Design the screw cap that closes a cryogenic sample tube and carries its sealing washer. Heights are in mm above the cap's mouth, in the closed position.

- **Tube neck:** right-hand thread, two starts, lead 4.2, root 10.7, crest 11.7, crests 1.0 wide, flanks 25°. One ridge's centre crosses +x at 1.44. The thread's upper end is chamfered at 45°, from 5.65 at the crest to 6.15 at the root.
- **Tube rim:** at 6.75, diameters 9.5 to 10.5. The tube's shoulder is at −0.4.
- **Washer:** silicone, free size 10.7 × 8.7 × 1.2, underside at 6.5. It must stay centred, have room to bulge outward, and leave with the cap.
- **Top:** takes a pressed-in colour disc, 10 across and 4 high.
- **Room:** neighbouring caps stand at 14.2 pitch; top no higher than 22.

Gloved fingers close it at up to 0.15 N m; it must survive 0.3 N m. It sees −196 °C vapour and a 121 °C autoclave. Yearly need: 3,000,000.

The washer's underside at 6.5 mm and its 1.2 mm thickness put the ceiling at 7.7 mm. A 1 mm cross wall and a 4.8 mm recess for the colour disc bring the cap to 13.5 mm high. It is also 13.5 mm across, which leaves 0.7 mm to the next cap.

An 8.9 mm spigot stretches the washer by 0.2 mm, and a 9.3 mm barb below keeps it there. The barb also enters the 9.5 mm mouth freely and centres the rim. An 11.4 mm seat leaves room for the bulge.

The thread's 11.9 mm major diameter clears the neck by 0.2 mm, and its ridges, 0.5 mm deep, overlap the neck's by 0.4 mm a side.

Medical PP is injection moulded on a core that unscrews; barb and seat are low enough to strip with under 5% stretch. Forty grip flutes stay within 0.15 mm of depth, so 0.6 mm of wall remains over the thread.

The part in build123d (millimetres):

```python
"""Cap. Without ridges, the thread is left plain at its major diameter."""

from math import radians, tan
from build123d import *

FRONT = -90  # the direction of -y, in degrees round the axis
DRAFT = 0.5
SLOPE = tan(radians(DRAFT))
CORNER_R = 0.2
THREAD_D = 11.7
THREAD_DEPTH = 0.5  # leaves 0.6 of wall in the neck; formed in the cap by a core that unscrews
THREAD_PLAY = 0.2  # on the diameter, for 0.1 of scatter in each piece
PITCH = 2.1
STARTS = 2
CAP_CREST_W = 0.5
FLANK = tan(radians(25))  # as steep as the neck's slides release
RIDGE_Z = 0.5  # where the cap's ridge passes +x, above its mouth
RIDGE_TURNS = 2.25  # before the ends are chamfered
LEAD = STARTS * PITCH
CAP_BORE = THREAD_D + THREAD_PLAY
MOUTH_D = 9.5  # of the tube
LEAD_IN = 0.5  # length of the tapers on the neck's tip and the spigot's nose
BARB_D = MOUTH_D - THREAD_PLAY  # enters the mouth freely and centres the rim on the washer
BARB = 0.2
SPIGOT_D = BARB_D - 2 * BARB
SPIGOT_BORE = 7.6
SEAT_D = 11.4  # near enough to the thread's crests for the core's tip to strip past them
WASHER_T = 1.2
CAP_H = 13.5
CAP_D = 13.5  # standard cryovial, so that caps clear each other in a 9 x 9 box
CAP_TOP_D = 13.2
CAP_EDGE_R = 0.4
RING_D = 11.7
RING_TOP_D = 11.5
RING_H = 0.8
RECESS_D = 10  # for a colour insert, which is sold separately
RECESS_DEPTH = 4.8
CROSS_WALL = 1
MOUTH_H = 0.4  # plain; the thread's chamfered start above it leads the neck in
SEAT_H = 1.4  # of the washer's seat; its edge clears the neck's thread until the cap lands
RUN_OUT = 0.1  # between thread and washer
FLUTE_GROUPS = 4
FLUTES = 10
FLUTE_STEP = 6.5
FLUTE_R = 0.25
FLUTE_DEPTH, FLUTE_TOP_DEPTH = 0.1, 0.15  # shallow over the thread, where 0.6 of wall stays
FLUTE_Z = 1
FLUTE_TURN = FRONT + 5
FLOOR_Z = CAP_H - RECESS_DEPTH
SEAT_Z = FLOOR_Z - CROSS_WALL
BARB_Z = SEAT_Z - WASHER_T


def cap_radius(z):
    return (CAP_D + (CAP_TOP_D - CAP_D) * z / (CAP_H - RING_H)) / 2


def corners(section, *points):
    return [section.vertices().sort_by_distance(point)[0] for point in points]


def thread(wall_r, way, crest_w, z, low, high):
    """Ridges on a wall, outward (way 1) or inward (-1), that pass +x at z and run out at low and high."""
    lap = 0.1  # into the wall
    foot_r, crest_r = wall_r - way * lap, wall_r + way * THREAD_DEPTH
    foot_w = crest_w + 2 * FLANK * (THREAD_DEPTH + lap)
    with BuildPart(mode=Mode.PRIVATE) as ridge:
        with BuildLine():
            Helix(LEAD, RIDGE_TURNS * LEAD, wall_r)
        with BuildSketch(Plane.XZ):
            Polygon((foot_r, -foot_w / 2), (crest_r, -crest_w / 2), (crest_r, crest_w / 2), (foot_r, foot_w / 2), align=None)
        sweep(is_frenet=True)
    with BuildPart(mode=Mode.PRIVATE) as ridges:
        with Locations((0, 0, z - PITCH)), PolarLocations(0, STARTS):
            add(ridge.part)
        # Both ends are chamfered at 45 degrees
        with BuildSketch(Plane.XZ):
            Polygon((wall_r - way, low - 1), (wall_r + way, low + 1), (wall_r + way, high - 1), (wall_r - way, high + 1), align=None)
        revolve(axis=Axis.Z, mode=Mode.INTERSECT)
    return ridges.part


ridges = True

top_z = CAP_H - RING_H
floor_r = RECESS_D / 2 - 2 * SLOPE * RECESS_DEPTH
step_z = SEAT_Z - SEAT_H
nose_z = BARB_Z - 2 * BARB - LEAD_IN
with BuildPart() as cap:
    with BuildSketch(Plane.XZ) as section:
        # Skirt, top ring, recess and cross wall
        Polygon((CAP_BORE / 2, 0), (CAP_D / 2, 0), (CAP_TOP_D / 2, top_z), (RING_D / 2, top_z), (RING_TOP_D / 2, CAP_H),
                (RECESS_D / 2, CAP_H), (floor_r, FLOOR_Z), (0, FLOOR_Z), (0, SEAT_Z), (SEAT_D / 2, SEAT_Z),
                (SEAT_D / 2, step_z), (CAP_BORE / 2, step_z - (CAP_BORE - SEAT_D) / 2), align=None)
        # Spigot and barb
        Polygon((SPIGOT_BORE / 2, SEAT_Z), (SPIGOT_BORE / 2, nose_z), (SPIGOT_D / 2, nose_z), (BARB_D / 2, nose_z + LEAD_IN),
                (BARB_D / 2, BARB_Z - BARB), (SPIGOT_D / 2, BARB_Z), (SPIGOT_D / 2, SEAT_Z), align=None)
        fillet(corners(section, (CAP_TOP_D / 2, top_z), (RING_TOP_D / 2, CAP_H), (floor_r, FLOOR_Z)), CAP_EDGE_R)
        fillet(corners(section, (RING_D / 2, top_z), (SEAT_D / 2, SEAT_Z), (SPIGOT_D / 2, SEAT_Z), (SPIGOT_BORE / 2, SEAT_Z)), CORNER_R)
    revolve(axis=Axis.Z)
    # Round grip flutes, which deepen upward and run out at the top
    low_r, top_r = cap_radius(FLUTE_Z) - FLUTE_DEPTH, CAP_TOP_D / 2 - FLUTE_TOP_DEPTH
    with BuildPart(mode=Mode.PRIVATE) as flute:
        with BuildSketch(Plane.XY.offset(FLUTE_Z)):
            with Locations((low_r + FLUTE_R, 0)):
                Circle(FLUTE_R)
        extrude(amount=top_z, dir=(top_r - low_r, 0, top_z - FLUTE_Z))
    first = FLUTE_TURN - (FLUTES - 1) * FLUTE_STEP / 2
    with PolarLocations(0, FLUTE_GROUPS, first), PolarLocations(0, FLUTES, 0, FLUTES * FLUTE_STEP):
        add(flute.part, mode=Mode.SUBTRACT)
    # The ridges run on into the seat's wall, so that the core can unscrew
    if ridges:
        add(thread(CAP_BORE / 2, -1, CAP_CREST_W, RIDGE_Z, MOUTH_H, BARB_Z - RUN_OUT))

result = cap.part
```
